Four of these contacts sit in the nylon head of a car-charging connector. Positions are in millimetres ahead of the flange's front face.

- Inlet: its sleeve grips a 6 mm pin. Bare metal ends at 24.5, so that the earth contact, at 30.5, meets first.
- Guard: nylon, 6 across, moulded onto the pin's end up to 29.5. It mustn't pull off.
- Head: a 6.15 hole. Behind it a 7.6 bore runs from −1.7 to −3.1, then widens to 8.2 at the head's rear face, −4.2. A 6×1 O-ring, fitted from the pin's front, must end up in the straight bore.
- Retainer: bears at −5.7. It is threaded on the wire first, and its 6.3 hole must pass over the finished joint.
- Wire, on two of the four: 6 mm² stranded copper, 32 A for hours.
- Outdoors, −30 to +50 °C.
- 80,000 a year.

Every feature is round, so the pin is turned from bar. I choose brass C260, because it can be turned and is still ductile enough to crimp. Silver plating keeps the contact's resistance low.

The barrel is drilled 3.6 mm wide and 8 mm deep for the wire. It stays 6 mm outside, so the retainer slides over it. That leaves (6² − 3.6²) × π/4 = 18 mm² of brass, or 1.8 A/mm² at 32 A.

A 9 mm collar, 1.5 mm thick, is held between head and retainer and takes the push and pull of plugging. In front of it a step, 7.4 mm across and 1.1 mm long, pushes the O-ring past the widened mouth into the straight bore. The gap there is 0.8 mm, which squeezes the 1 mm cord by 20%.

The metal ends in a 15° taper, which leads in the O-ring and the inlet's sleeve. Beyond it stands a stud with a 2.8 mm neck and a 3.8 mm head; the guard's nylon locks behind that head.

CAD program (OpenSCAD, mm):

```openscad
// Power pin.

$fn = 96;

POWER_PIN = [6, 29.5, 3.6];
GUARD_L = 5;  // a power pin's insulating tip
GUARD_NECK = [2.8, 2];  // diameter and length of the stud in it
GUARD_HEAD = [3.8, 1.5];
GUARD_Z = POWER_PIN[1] - GUARD_L;  // earth leads the power pins' metal by 6 mm, and the pilots lag it by 6
FLANGE_T = 4.2;
COLLAR = 3;
COLLAR_T = 1.5;
BARREL_Z = -19;
BARREL_DEEP = 8;
RING_STEP = 1.4;
LEAD_IN = 1.1;
LEAD_ANGLE = 15;
RETAINER_Z = -FLANGE_T - COLLAR_T;
CHAMFER = 0.3;

// A contact pin: a stud for its guard, shank, collar, and a barrel drilled for the wire.
module pin(d, tip, seat, collar, collar_end, barrel, end, bore, deep, step) {
    neck_end = tip + GUARD_NECK[1];
    head_end = neck_end + GUARD_HEAD[1];

    rotate_extrude()
        polygon([
            // bore
            [0, end + deep + 0.3 * bore],
            [bore / 2, end + deep],
            [bore / 2, end],
            // barrel
            [barrel / 2 - CHAMFER, end],
            [barrel / 2, end + CHAMFER],
            [barrel / 2, collar_end],
            // collar
            [collar / 2, collar_end],
            [collar / 2, seat],
            // pushes the O-ring on past the lead-in
            [(d + RING_STEP) / 2, seat],
            [(d + RING_STEP) / 2, seat + step],
            [d / 2, seat + step],
            // leads in the O-ring, and the inlet's sleeve
            [d / 2, tip - LEAD_IN],
            [d / 2 - LEAD_IN * tan(LEAD_ANGLE), tip],
            // guard stud
            [GUARD_NECK[0] / 2, tip],
            [GUARD_NECK[0] / 2, neck_end],
            [GUARD_HEAD[0] / 2, neck_end],
            [GUARD_HEAD[0] / 2, head_end],
            [0, head_end]
        ]);
}

pin(
    d = POWER_PIN[0],
    tip = GUARD_Z,
    seat = -FLANGE_T,
    collar = POWER_PIN[0] + COLLAR,
    collar_end = RETAINER_Z,
    barrel = POWER_PIN[0],
    end = BARREL_Z,
    bore = POWER_PIN[2],
    deep = BARREL_DEEP,
    step = LEAD_IN
);
```
